Two folding propeller blades have to be held on a drone's motor. Datum is the motor's axis, on the flat top of its bell.

That top is flat out to 19.5 mm radius. A 10 mm boss rises from its middle, and a grub screw sits in the boss from 3.8 mm above the flat. The bell has M3 threads at (0, ±9). The blades hinge on M3 screws at (±16, 0), which come from above through a cap, the blade's 4 mm root and washers 7 mm across, and need a thread under the blade.

At 7,000 rpm each blade pulls outward with about 430 N. Its lift of 12.5 N also bends the root upward with about 1.5 N m. The blades turn outdoors in dry air. We build 1,000 craft a year with six rotors each, so 6,000 pieces.

A flat plate does this job: the two pulls cancel through it, and it lies on the bell. I blank it from 6061-T6 in a compound die, since 6,000 a year repay one, then drill and tap it in a jig.

The lift decides the thickness. The plate is weakest across its middle, where three holes leave 11.5 mm of width. The moment has grown to 1.7 N m there; at 3.04 mm thick that gives roughly 95 MPa, about a third of yield. The 430 N pull adds 12 MPa. But it acts 4 mm above the plate's mid-plane (half the plate, a 0.5 mm washer and half the root), so it also bends the ends down with 1.7 N m, against the lift. At full speed the two moments nearly cancel, so the 95 MPa is well on the safe side. 3.04 mm also gives the hinge screws six turns of M3 thread, and stays under the grub screw at 3.8 mm.

The outline runs round four lobes: 6.5 mm radius at the hinges, 5 mm at the fixing screws. A 10.1 mm hole centres the plate on the boss, so balance does not depend on the 3.2 mm screw holes.

The part in build123d (millimetres):

```python
"""Blade holder."""

import math
from build123d import *

def polar(radius, angle, about=(0, 0)):
    return about[0] + radius * math.cos(math.radians(angle)), about[1] + radius * math.sin(math.radians(angle))


def tan(angle):
    return math.tan(math.radians(angle))


SIDES = (1, -1)  # the two ends of an axis
BOSS_D = 10
HINGE_X = 16
HOLDER_Y = 9
HOLDER_T = 3.04
UP = (Align.CENTER, Align.CENTER, Align.MIN)


def bearing_of(a, b):
    return math.degrees(math.atan2(b[1] - a[1], b[0] - a[0]))


def belt(discs, plane=Plane.XY):
    """The outline that runs anticlockwise round discs (x, y, radius); a negative radius is a hollow corner."""
    spans = []
    for a, b in zip(discs, discs[1:] + discs[:1]):
        normal = bearing_of(a, b) - math.degrees(math.acos((a[2] - b[2]) / math.dist(a[:2], b[:2])))
        spans.append((polar(a[2], normal, a), polar(b[2], normal, b)))
    with BuildSketch(plane) as sketch:
        with BuildLine():
            for span, following in zip(spans, spans[1:] + spans[:1]):
                TangentArc(span[1], following[0], tangent=Line(*span) % 1)
        make_face()
    return sketch.sketch


def boss(d, start, end, places=((0, 0),), plane=Plane.XY, draft=0, mode=Mode.ADD):
    """Round bosses square to the plane, d across at start and narrowing by the draft toward end."""
    length = abs(end - start)
    with Locations(*[plane.location * Pos(x, y, start) * Rot(0 if end > start else 180, 0, 0) for x, y in places]):
        if draft:
            Cone(d / 2, d / 2 - length * tan(draft), length, align=UP, mode=mode)
        else:
            Cylinder(d / 2, length, align=UP, mode=mode)


def hole(d, start, end, places=((0, 0),), plane=Plane.XY, draft=0, lead_in=0):
    boss(d, start, end, places, plane, draft, Mode.SUBTRACT)
    if lead_in:
        boss(d + 2 * lead_in, start, start + math.copysign(2 * lead_in, end - start), places, plane, 45, Mode.SUBTRACT)


HOLDER_LOBES = [(HINGE_X, 0, 6.5), (0, HOLDER_Y, 5), (-HINGE_X, 0, 6.5), (0, -HOLDER_Y, 5)]

with BuildPart() as holder:
    extrude(belt(HOLDER_LOBES), HOLDER_T)
    hole(BOSS_D + 0.1, 0, HOLDER_T)
    hole(3, 0, HOLDER_T, [(s * HINGE_X, 0) for s in SIDES])
    hole(3.2, 0, HOLDER_T, [(0, s * HOLDER_Y) for s in SIDES])

result = holder.part
```
